Each handle of a pair of crimping pliers ends in two parallel steel arms that need a comfortable cover, the same piece for both: 100,000 a year. The arms are 2.8 mm thick and 11.5 mm over their outer faces, with rivet heads up to 0.5 mm proud. Measured along the handle (x) and outward from its inner face (y), their inner edge runs from y = 1.7 at x = 0 to 2.6 at x = 88. Their back runs from 20.4 at x = 5 through 16.8 at 35 and 13.5 at 55 to 12 at 88. At x = 22.8 a square-backed barb stands 0.8 mm out of the inner edge, and slopes back into it by about x = 32. A release lever, 3 mm thick, swings out through the inner face near x = 0 to 10. The hand squeezes with up to 400 N, and the cover must go on without tools and stay on.

Injection-moulded polypropylene is cheap at this number, tough, and gives enough for a snap fit. The piece is symmetrical about its middle plane, so it fits either handle.

A long core forms the socket, which follows the arms' edges. It opens toward the mouth by 0.6° a side, to let the core out and to clear the rivet heads. Ledges about 2 mm wide have no draft: they lie on the arms' outer faces and stop the grip from rocking. A groove 2.4 mm deep cores out the thick back.

The barbs snap into a window from x = 22.5 to 32.5, made by a side slide; 0.3 mm is left between barb and edge. A slot in the inner face, about 5.5 mm wide at the lever, lets it through.

Outside, the grip is about 124 mm long. A slanted collar, 17.8 mm thick, keeps the hand from sliding forward, and the shank narrows to about 16 mm in width before a rounded end.

The part in FreeCAD (millimetres):

```python
"""Grip. x (u in the code) runs along the handle, y (v) outward from its inner face, and z from the middle plane."""

import FreeCAD as App
import Part
from FreeCAD import Vector
from math import cos, radians, sin, tan

PLATE = 2.8  # cold-rolled strip, within 0.06
GAP = 5.9  # between the plates, which are the two arms
FACE = GAP / 2 + PLATE
END_PLAY = 0.3
GRIP_ROWS = [  # u of the inner and of the outer edge, width, half thickness
    (3.5, -7, 28.2, 8.4), (10, 5, 24.8, 8.4), (17, 15, 23, 8.3), (25, 25, 22, 8.3), (35, 35, 21, 8.2),
    (45, 45, 19.5, 8.1), (55, 55, 17.7, 8), (65, 65, 16.6, 7.9), (75, 75, 16.1, 7.8), (84, 84, 16.3, 7.8),
    (92, 92, 17.1, 7.7), (99, 99, 18.2, 7.7)]
FLOOR = 8.9  # half the thickness of the collars, on which the tool lies
COLLAR_ROWS = [(-1.2, -18, 32.8, FLOOR), (5, -5, 29, FLOOR)]
COLLAR_PROUD, COLLAR_LIP = 0.4, 1
GRIP_CAP, GRIP_INNER_R, GRIP_OUTER_R = 6.8, 1.5, 6
FACET, FACET_DROP = 6, 0.7  # along the inner edge
GRIP_DRAFT, CORE_DRAFT = 1.5, 0.6  # degrees
SLOT, SLOT_END = 4.2, 69
CATCH_FROM, CATCH_TO = 22.5, 32.5
ARM_BACK = [(5, 20.4), (35, 16.8), (55, 13.5), (88, 12)]
ARM_WALL = 1.7
ARM_TAPER = 0.01
SOCKET_MOUTH, SOCKET_TIP, SOCKET_HEIGHT = (-30, 32.5), (101, 11.8), 2 * FACE + 0.2
LEDGE, CORING = 4, 2.4  # the ledges are a push fit on the plates, and so have no draft


def outline(corners):
    """A closed wire from its corners (point, radius), the first of them sharp."""
    spots = [point for point, _ in corners]
    edges, last = [], spots[0]
    for i in range(1, len(corners)):
        p, radius = spots[i], corners[i][1]
        if radius == 0:
            edges.append(Part.LineSegment(last, p).toShape())
            last = p
            continue
        before = (spots[i - 1] - p).normalize()
        after = (spots[(i + 1) % len(spots)] - p).normalize()
        half = before.getAngle(after) / 2
        start, end = p + before * (radius / tan(half)), p + after * (radius / tan(half))
        middle = p + (before + after).normalize() * (radius / sin(half) - radius)
        edges.append(Part.LineSegment(last, start).toShape())
        edges.append(Part.Arc(start, middle, end).toShape())
        last = end
    edges.append(Part.LineSegment(last, spots[0]).toShape())
    return Part.Wire(edges)


def arm_edge(u):
    return u, ARM_WALL + ARM_TAPER * u


def grip_half(rows):
    """The upper half of a skin through rows (inner point, outer point, half thickness, scale of the corners)."""
    sections = []
    for inner, outer, half, size in rows:
        origin, lean = Vector(*inner, 0), half * tan(radians(GRIP_DRAFT))
        across = Vector(*outer, 0) - origin
        width = across.Length
        across.normalize()
        corners = [
            ((0, 0), 0), ((width, 0), 0), ((width - lean, half), GRIP_OUTER_R * size),
            ((FACET * size, half), GRIP_OUTER_R * size), ((lean, half - FACET_DROP * size), GRIP_INNER_R * size ** 0.5)]
        sections.append(outline([(origin + across * x + Vector(0, 0, z), radius) for (x, z), radius in corners]))
    return Part.makeLoft(sections, True, False, False, 8)


def grip_skin():
    """The upper half of a grip's outside: raised collar, shank and rounded cap."""
    u, _, width, half = GRIP_ROWS[-1]
    cap = []
    for angle in range(0, 85, 12):
        size, along = 0.12 + 0.88 * cos(radians(angle)), u + GRIP_CAP * sin(radians(angle))
        cap.append(((along, width * (1 - size) / 2), (along, width * (1 + size) / 2), half * size, size))
    shank = grip_half([((ui, 0), (uo, w), h, 1) for ui, uo, w, h in GRIP_ROWS])
    collar = grip_half([((ui, -COLLAR_PROUD), (uo, w), h, 1) for ui, uo, w, h in COLLAR_ROWS])
    mouth = min(collar.Faces, key=lambda face: face.CenterOfMass.dot(Vector(2, 1, 0)))
    collar = collar.makeFillet(COLLAR_LIP, [edge for edge in mouth.Edges if edge.CenterOfMass.z > 0.1])
    return collar.fuse(shank).fuse(grip_half(cap))


def drafted(plan, height, at_u):
    """A room of this plan, so high at at_u, that opens toward the mouth."""
    ends = [(SOCKET_MOUTH[0] - 1, -1), (SOCKET_TIP[0] + 1, -1), (SOCKET_TIP[0] + 1, 1), (SOCKET_MOUTH[0] - 1, 1)]
    side_view = [(u, side * (height / 2 + (at_u - u) * tan(radians(CORE_DRAFT)))) for u, side in ends]
    floor = Part.makePolygon([Vector(u, v, -FLOOR) for u, v in plan + plan[:1]])
    side = Part.makePolygon([Vector(u, -50, z) for u, z in side_view + side_view[:1]])
    room = Part.Face(floor).extrude(Vector(0, 0, 2 * FLOOR))
    return room.common(Part.Face(side).extrude(Vector(0, 100, 0)))


def grip_socket():
    """The room for the arm, the slot for the release lever, a groove that cores out the back, and ledges that guide the plates."""
    mouth, tip, back = SOCKET_MOUTH[0], SOCKET_TIP[0], [SOCKET_TIP, *ARM_BACK[::-1]]
    arm = drafted([arm_edge(mouth), arm_edge(tip), *back, SOCKET_MOUTH], SOCKET_HEIGHT, tip)
    slot = drafted([(mouth, -2), (SLOT_END, -2), (SLOT_END, 8), (tip, 8), *[(u, v + CORING) for u, v in back],
                    SOCKET_MOUTH], SLOT, SLOT_END)
    ledge = Part.makeBox(tip, LEDGE, 2, Vector(2, 0, FACE))
    return arm.fuse(slot).cut(ledge).cut(ledge.mirror(Vector(0, 0, 0), Vector(0, 0, 1)))


def grip_catch():
    """The window in which the barbs of both plates catch."""
    return Part.makeBox(
        CATCH_TO - CATCH_FROM, 2 * ARM_WALL + 2, 2 * (FACE + END_PLAY),
        Vector(CATCH_FROM, -ARM_WALL - 1, -FACE - END_PLAY))


skin = grip_skin()
skin = skin.fuse(skin.mirror(Vector(0, 0, 0), Vector(0, 0, 1))).removeSplitter()
result = skin.cut(grip_socket()).cut(grip_catch()).removeSplitter()
Part.show(result)
```
